- Holds the shoulder reducer of a ceiling-hung robot under its mounting flange, and covers the joint. 500 a year.
- Datum: shoulder axis at the flange's underside; depths run down.
- Reducer: body Ø90, mounting flange Ø110 x 10 with its seat at depth 17. Twelve M4 screws on Ø102, the first at 15°, pass up through it into the robot's flange; their heads are Ø7 x 4.
- The robot's flange has a 4 mm pin hole at radius 51, 180°, so that the housing always returns to the same angle.
- A turning neck, Ø100, has its upper rim at depth 36. Cover the screw heads and this rim without touching.
- A zero plate, 16 wide, lies against the side at 0°, 57.8 from the axis, from depth 20 to 46. Its M3 screws are at depths 29 and 36.5.
- Loads: tilting moment up to 258 N m, torque up to 137 N m.

The arms hang on the twelve screws, which clamp this ring between reducer and flange. At 258 N m the worst screw sees 4 x 258/(12 x 0.102) = 843 N, which is modest for an M4. The ring is a solid 17 mm, bored Ø90 to centre the reducer.

Every main surface is round, so it is turned from 6061 tube, then drilled and painted. The bore, both clamped faces of the ring and all holes are masked, since paint would keep the reducer out of its bore and creep under the screws' clamping force. Below the ring hangs a skirt, Ø117 outside and Ø111 inside. It clears the reducer's flange by 0.5 mm and the screw heads by 1 mm. It ends at depth 39.5, which laps the neck's rim by 3.5 mm with 5.5 mm of air between them.

The zero plate needs a flat, milled 0.7 mm deep. It leaves 2.3 mm of wall, tapped through for the two M3 screws. A 4 mm pin pressed into the top face fixes the angle. The top 6 mm is turned down to Ø116.

CAD program (CadQuery, mm):

```python
"""Shoulder housing."""

import math
import cadquery as cq

FLANGE_Z = 502  # height of the mounting flange's underside in the whole robot; in this program that face is z = 0, and depths are negative z
LEAD = 0.5  # lead-in chamfer
HOUSING_D, HOUSING_H, HOUSING_RING, SKIRT_BORE = 117, 39.5, 17, 111
HOUSING_BAND_D, HOUSING_BAND_H = 116, 6  # the seam under the flange
ZERO_FLAT = 57.8
ZERO_Z = FLANGE_Z - 46
ZERO_W = 16
ZERO_H = 26
ZERO_SCREWS = (9.5, 17)  # above the plate's lower end
HOUSING_PIN = (4, 10, 180)
G25_SCREW_R = 51
G25_BODY = 90
CLEAR = {3: 3.4, 4: 4.5, 5: 5.5, 6: 6.6, 8: 9}
POINT = math.tan(math.radians(20))  # height of a 140 degree drill point, for each mm of radius

HOUSING_SECTION = [
    (G25_BODY / 2, -LEAD),
    (G25_BODY / 2 + LEAD, 0),
    (HOUSING_BAND_D / 2 - LEAD, 0),
    (HOUSING_BAND_D / 2, -LEAD),
    (HOUSING_BAND_D / 2, -HOUSING_BAND_H),
    (HOUSING_D / 2, -HOUSING_BAND_H),
    (HOUSING_D / 2, -HOUSING_H + LEAD),
    (HOUSING_D / 2 - LEAD, -HOUSING_H),
    (SKIRT_BORE / 2 + LEAD, -HOUSING_H),
    (SKIRT_BORE / 2, -HOUSING_H + LEAD),
    (SKIRT_BORE / 2, -HOUSING_RING),
    (G25_BODY / 2 + 1, -HOUSING_RING),
    (G25_BODY / 2, -HOUSING_RING + 1),
]
ZERO_FLAT_TOP = ZERO_Z + ZERO_H - FLANGE_Z

housing = cq.Workplane("XZ").polyline(HOUSING_SECTION).close().revolve(360, (0, 0, 0), (0, 1, 0))

# flat for the zero plate
zero_flat = (
    cq.Workplane("XY")
    .box(2, 2 * ZERO_W, HOUSING_H, centered=(False, True, False))
    .translate((ZERO_FLAT, 0, ZERO_FLAT_TOP - HOUSING_H))
)

# clearance holes for the flange screws
screw_holes = (
    cq.Workplane("XY")
    .polarArray(G25_SCREW_R, 15, 360, 12)
    .circle(CLEAR[4] / 2)
    .extrude(-HOUSING_RING)
)

# reamed blind hole for the pressed pin
pin_d, pin_length, pin_angle = HOUSING_PIN
pin_depth = pin_length / 2
pin_core = (pin_d - 0.2) / 2
pin_drilled = pin_depth + 1.2
pin_hole = (
    cq.Workplane("XZ")
    .polyline([
        (0, 0),
        (pin_d / 2, 0),
        (pin_d / 2, -pin_depth),
        (pin_core, -pin_depth),
        (pin_core, -pin_drilled),
        (0, -pin_drilled - pin_core * POINT),
    ])
    .close()
    .revolve(360, (0, 0, 0), (0, 1, 0))
    .translate((G25_SCREW_R, 0, 0))
    .rotate((0, 0, 0), (0, 0, 1), pin_angle)
)

# M3 holes for the zero plate, through the skirt
zero_holes = (
    cq.Workplane("YZ", origin=(ZERO_FLAT, 0, 0))
    .pushPoints([(0, ZERO_Z + z - FLANGE_Z) for z in ZERO_SCREWS])
    .circle(3 / 2)
    .extrude(-3)
)

result = housing.cut(zero_flat).cut(screw_holes).cut(pin_hole).cut(zero_holes)
```
